- Joins a conveyor stand to a concrete floor that may be drilled.
- The stand's upright is a single 12.7 mm plate, 220 mm long where it meets this part. Datum: the middle of that length.
- The conveyor's middle is 355 mm to one side of the datum, in line with the plate, so the stand wants to tip that way.
- Load: 11 kN downwards at the conveyor's middle.
- On the side towards the conveyor's middle, stackers' legs pass from 259 mm off the datum outwards.
- 54 a year, indoors.

The load falls outside any reasonable base, so the floor anchors have to pull. I make the plate 240 mm square, 10 mm longer than the upright at either end to leave room for the weld. Four 17.5 mm holes for M16 anchors sit 90 mm from the middle each way.

Tipping about the front edge, the arm is 355 - 120 = 235 mm, and the rear anchors stand 210 mm behind that edge. They take 11 x 235 / 210 = 12.3 kN, or 6.2 each. Each pull bends the plate over the 84 mm to the upright's face. Spread over about 114 mm of width, that is roughly 170 MPa in 12.7 mm plate. S235 carries it, but a thinner plate would soon yield.

Laser cutting makes outline and holes in one go. The corners are rounded to 10 mm.

The model, in build123d:

```python
"""Stand foot."""

from functools import cache
from build123d import *

PLATE_13 = 12.7
STAND_FOOT = 240
STAND_ANCHOR = 90
CLEARANCE = {5: 5.5, 6: 6.6, 8: 9, 10: 11, 12: 13.5, 14: 15.5, 16: 17.5}  # ISO 273


@cache
def make_stand_foot():
    with BuildPart() as foot:
        with BuildSketch():
            RectangleRounded(STAND_FOOT, STAND_FOOT, 10)
            with GridLocations(2 * STAND_ANCHOR, 2 * STAND_ANCHOR, 2, 2):
                Circle(CLEARANCE[16] / 2, mode=Mode.SUBTRACT)
        extrude(amount=PLATE_13)
    return foot.part


result = make_stand_foot()
```
